A drone's flight controller measures height by air pressure, and needs a cover that keeps draughts off its sensor. The board is 54 mm square and 1.6 mm thick, and rests on four M3-tapped standoffs, 5 mm tall, on a 45 mm square about its centre. Plugs enter from all four sides and stand up to 4.5 mm above its top face; they must go in and out with the cover on. Board and cover ride together on soft gel mounts tuned for about 75 g, so weight counts, and batteries stand 37 mm from the centre on two sides. The yearly need is 200.

The cover is a light cap on four legs, so that plugs can pass beneath it. Its skirt starts 5.5 mm above the board, 1 mm over the tallest plug. That gap also lets the pressure inside follow the outside air. But the sensor lies on the board, below the skirt's edge, so the cap alone would keep off only draughts from above: on each side they could blow in through a gap 5.5 mm high and 38 mm wide between the legs. A pad of open-cell foam, 15 mm square and 12 mm thick, is therefore glued under the roof over the sensor. The roof's underside is 9.9 mm above the board, so it presses the pad lightly down, and the foam still lets the pressure through. At 0.03 g/cm³ the pad adds less than 0.1 g.

At 200 a year a mould isn't worth its price. The cap is sintered in nylon, which needs neither draft nor supports under the roof. Walls of 1.5 mm keep it light.

In plan it matches the board, 54 mm square, so it stays 10 mm from the batteries. The legs are 6.8 mm posts over the board's own screw holes and need no further room on it.

They are 11.4 mm high. With the 1.6 mm board, a 16 mm screw through each leg has 3 mm of thread in the standoff, and holds both pieces.

The model, in FreeCAD:

```python
"""Flight controller cover. Stands on the board's four corners and shields the barometer, with a 15 x 15 x 12 pad of open-cell foam glued under its roof; the plugs go in under its skirt."""

import FreeCAD as App
import Part
from FreeCAD import Vector

M3_CLEAR = 3.4
FC_SIDE = 54
FC_HOLES = 45
FC_COVER_H = 11.4
FC_POSTS = [(sx * FC_HOLES / 2, sy * FC_HOLES / 2) for sx in (-1, 1) for sy in (-1, 1)]


def rounded_box(side, height, radius, z):
    box = Part.makeBox(side, side, height, Vector(-side / 2, -side / 2, z))
    uprights = [e for e in box.Edges if e.BoundBox.ZLength > height / 2]
    return box.makeFillet(radius, uprights)


cover = rounded_box(FC_SIDE, FC_COVER_H - 5.5, 4.5, 5.5)
cover = cover.cut(rounded_box(FC_SIDE - 2 * 1.5, FC_COVER_H - 5.5 - 1.5, 4.5 - 1.5, 5.5))

posts = [Part.makeCylinder(3.4, FC_COVER_H, Vector(x, y, 0)) for x, y in FC_POSTS]
holes = [Part.makeCylinder(M3_CLEAR / 2, FC_COVER_H + 2, Vector(x, y, -1)) for x, y in FC_POSTS]
cover = cover.multiFuse(posts).removeSplitter()
cover = cover.cut(Part.makeCompound(holes))

result = cover
Part.show(result)
```
